- Upper half of a lid magazine, open at the top for refilling by hand.
- Learners should see from a distance how full it is.
- It stands on a metal tube of 35 mm outside and 31 mm inside. Take that tube's top as z = 0. The lids, 30 mm wide and 10 mm high, must pass the joint without a step.
- Below z = 0 there is room for 12 lids. The magazine should hold at least 24.
- A collar of 35.2 mm bore surrounds the joint and reaches up to z = 25.
- The cage's roof is at z = 373. A hand with a lid needs about 150 mm under it.
- Side push while filling: 20 N at the top.
- 15 needed each year.

A visible stack means a clear tube. I use acrylic, 35 mm outside with a 2 mm wall, the same as the metal tube, so that lids keep their 31 mm bore all the way down.

Twelve more lids need 120 mm. The tube rises to z = 150, which holds 15 and brings the magazine to 27. Above the top, 223 mm stays free for a hand.

A clear tube that only stands on the metal one shows the stack from the 15th lid up, as the collar hides its lowest 25 mm. With 14 lids or fewer it looks empty. So one clear tube takes the place of both: the metal one's 106 mm and the 150 mm above make 256 mm. I ask the designer of the metal tube and the collar to leave them out.

The tube is glued 12 mm deep into the seat meant for the metal one, so no screw has to press on the acrylic. The seat hides only the first two lids. The light barrier just above it looks through the clear wall and needs no holes there.

Bending is worst where it leaves the seat: 20 N × 244 mm = 4,880 N mm over 1,620 mm³, or 3.0 MPa, far below what acrylic bears.

There are no holes or steps, so it needs only a square saw cut at each end, with the edges scraped smooth inside and out: a burr would catch the lids or scratch a hand.

The part in build123d (millimetres):

```python
"""Lid tube."""

from build123d import *

RIGHT, LEFT, BACK, FRONT, UP, DOWN = (Vector(v) for v in ((1, 0, 0), (-1, 0, 0), (0, 1, 0), (0, -1, 0), (0, 0, 1), (0, 0, -1)))
TUBE_WALL = 2
LID_TUBE_D = 35
LID_TUBE_L = 256
LID_TUBE_FOOT = -106  # it stands in the seat meant for the metal tube


def frame_at(x=0, y=0, z=0, up=UP, along=None):
    """A place whose z axis points along up and whose x axis points along along."""
    return Plane((x, y, z), x_dir=along if along is not None else BACK if abs(up.X) > 0.9 else UP if abs(up.X) > 0.1 else RIGHT, z_dir=up).location


def boss(d, start, length, along=UP, mode=Mode.ADD):
    with Locations(frame_at(*start, up=along)):
        Cylinder(d / 2, length, align=(Align.CENTER, Align.CENTER, Align.MIN), mode=mode)


def bore(d, start, length, along=UP):
    boss(d, start, length, along, Mode.SUBTRACT)


outer = LID_TUBE_D
length = LID_TUBE_L
wall = TUBE_WALL

with BuildPart() as part:
    boss(outer, (0, 0, LID_TUBE_FOOT), length)
    bore(outer - 2 * wall, (0, 0, LID_TUBE_FOOT), length)

result = part.part
```
